At the foot of a toy car's panel arm we need a joint that swivels on the car and lets the arm tilt.

Datum: the tilt pivot, with its axis horizontal. Below it, the car has a socket with its mouth 6 mm down: 5.8 mm bore, 5 mm deep, 9.2 mm across outside. The joint plugs in by hand, turns all round and stays where it is set.

The next link brings a hollow peg along the pivot axis: 5.0 mm across over 2.9 mm, then a bead of 5.1 mm and a tapered tip ending at 4.5 mm. That link's own ring, 8.4 mm across, fills the other side of the arm's middle plane, so keep that side clear within 4.2 mm of the pivot.

The arm loads the pivot with up to 17 mN m and must not sag. Children snap it together and knock it about. 100,000 a year.

Two friction joints in one small ABS moulding, parted on the arm's middle plane so that it needs no slides.

The tilt pivot is a closed ring, 8.4 mm across, on one side of that plane. Inside, two lands stand 4.9 mm apart. The 5.0 mm peg springs them open and the ring turns slightly oval, which gives friction; about 40 mN m is the aim, against a load of 17, and the lands are tuned at the mould trial. They are 2.9 mm deep, so the peg's bead clicks in behind them.

The plug is 5.7 mm across and split by a 2.6 mm slit. Only a band at its tips, 6.0 mm across the legs, touches the 5.8 mm socket, so the legs spring and the swivel holds.

The plug starts 4.5 mm from the pivot, to clear the neighbour's ring, and so does not touch this ring either. A heel, 6.8 mm wide and 4 mm thick along the pivot, ties them together and ends 0.2 mm above the socket's mouth.

The model, in build123d:

```python
"""Base joint. The tilt pivot is the Z axis, the arm's middle plane is z = 0, and the plug points along +X, which is down on the car."""

from math import atan2, degrees, radians, tan
from build123d import *

WALL = 1.4
DRAFT = 1.0
LEAD_IN = 0.3
RUNNING_PLAY = 0.2
PRELOAD = 0.2  # the slit plug is sprung by this much across the socket
SOCKET_BORE = 5.8
SOCKET_DEPTH = 5
RING_D, RING_W, RING_NOTCH_W, RING_NOTCH_DEPTH = 8.4, 5.2, 3.6, 1.1
PEG_D = 5
PEG_SEAT_L = 2.9
BOSS_BORE = 5.8
EYE_GRIP = 0.1
EYE_LAND_W = 1.8
BAR_D = 7
BAR_START = 4.5
PLUG_END, PLUG_SLIT, PLUG_BAND, PLUG_PLAY = 11, 2.6, 1.6, 0.1  # two springy legs grip by a band at their tips
HEEL_W, HEEL_H, HEEL_R = 6.8, 4, 0.25  # ties the base joint's ring to its plug
LOW = (Align.CENTER, Align.CENTER, Align.MIN)


def lean(height, angle=DRAFT):
    """How far a drafted wall leans in over a height."""
    return abs(height) * tan(radians(angle))


def block(x, y, z, r=0, angle=DRAFT):
    """A drafted block. It spans x and y at z[0] and narrows toward z[1]; r rounds its upright corners."""
    with BuildPart() as part:
        with BuildSketch(Plane((sum(x) / 2, sum(y) / 2, z[0]), x_dir=(1, 0, 0), z_dir=(0, 0, z[1] - z[0]))):
            if r:
                RectangleRounded(abs(x[1] - x[0]), abs(y[1] - y[0]), r)
            else:
                Rectangle(abs(x[1] - x[0]), abs(y[1] - y[0]))
        extrude(amount=abs(z[1] - z[0]))
        draft(part.faces().filter_by(lambda f: abs(f.normal_at().Z) < 0.5), Plane((0, 0, z[0]), z_dir=(0, 0, z[1] - z[0])), angle)
    return part.part


def post(d, z, at=(0, 0), angle=DRAFT):
    """A drafted round post, d across at z[0] and narrowing toward z[1]."""
    with BuildPart() as part:
        with Locations(Plane((*at, z[0]), x_dir=(1, 0, 0), z_dir=(0, 0, z[1] - z[0]))):
            Cone(d / 2, d / 2 - lean(z[1] - z[0], angle), abs(z[1] - z[0]), align=LOW)
    return part.part


def rod(d, start, end):
    with BuildPart() as part:
        with Locations(Plane(start, z_dir=Vector(end) - Vector(start))):
            Cylinder(d / 2, (Vector(end) - Vector(start)).length, align=LOW)
    return part.part


def across(width, centre=0):
    return centre - width / 2, centre + width / 2


def pivot_ring(floor):
    """Half of a lap joint, on the +Z side of the arm's middle plane, with two notches in its outer face."""
    with BuildPart() as ring:
        add(post(RING_D, (0, RING_W)))
        fillet(ring.faces().sort_by(Axis.Z)[-1].edges(), 0.25)
        add(block(across(RING_NOTCH_W), across(2 * RING_D), (RING_W, RING_W - RING_NOTCH_DEPTH), angle=5), mode=Mode.SUBTRACT)
        add(post(BOSS_BORE, (RING_W, floor)), mode=Mode.SUBTRACT)
    return ring.part


def pivot_eye():
    with BuildPart() as eye:
        add(pivot_ring(0))
        add(block(across(EYE_LAND_W), across(RING_D - WALL), (0, PEG_SEAT_L)))
        with BuildSketch():
            Ellipse(BOSS_BORE / 2 - 0.1, (PEG_D - EYE_GRIP) / 2)
        extrude(amount=PEG_SEAT_L, mode=Mode.SUBTRACT)
        add(post(BOSS_BORE + 0.1, (0, 3 * LEAD_IN), angle=35), mode=Mode.SUBTRACT)
    return eye.part


def ring_room(x=0):
    """Keeps the heel out of the ring's bore."""
    return rod(RING_D - WALL, (x, 0, 0), (x, 0, RING_W))


def through_slot(width, start, end):
    """A slot along the pivots' direction, drafted from the middle plane both ways."""
    with BuildPart() as slot:
        with BuildSketch():
            with Locations((Vector(start) + Vector(end)) / 2):
                SlotOverall((Vector(end) - Vector(start)).length, width, rotation=degrees(atan2(end[1] - start[1], end[0] - start[0])))
        extrude(amount=BAR_D / 2 + 0.1)
        draft(slot.faces().filter_by(lambda f: abs(f.normal_at().Z) < 0.5), Plane.XY, -DRAFT)
        mirror(about=Plane.XY)
    return slot.part


with BuildPart() as band:
    add(rod(SOCKET_BORE, (PLUG_END - PLUG_BAND, PRELOAD / 2, 0), (PLUG_END, PRELOAD / 2, 0)))
    chamfer(band.edges().filter_by(GeomType.CIRCLE), LEAD_IN)
    split(bisect_by=Plane.XZ, keep=Keep.BOTTOM)
    mirror(about=Plane.XZ)
with BuildPart() as heel:
    add(block((0, PLUG_END - SOCKET_DEPTH - RUNNING_PLAY), across(HEEL_W), (0, HEEL_H), WALL))
    fillet(heel.faces().sort_by(Axis.Z)[-1].edges(), 1)
    add(ring_room(), mode=Mode.SUBTRACT)
with BuildPart() as base:
    add(rod(SOCKET_BORE - PLUG_PLAY, (BAR_START, 0, 0), (PLUG_END - PLUG_BAND / 2, 0, 0)))
    add([band.part, heel.part])
    fillet(base.edges().filter_by(Axis.Y).filter_by(lambda e: (e.center() - Vector(BAR_START, 0, 0)).length < 0.01), HEEL_R)
    add(pivot_eye())
    add(through_slot(PLUG_SLIT, (PLUG_END - SOCKET_DEPTH, 0), (PLUG_END + PLUG_SLIT, 0)), mode=Mode.SUBTRACT)

result = base.part
```
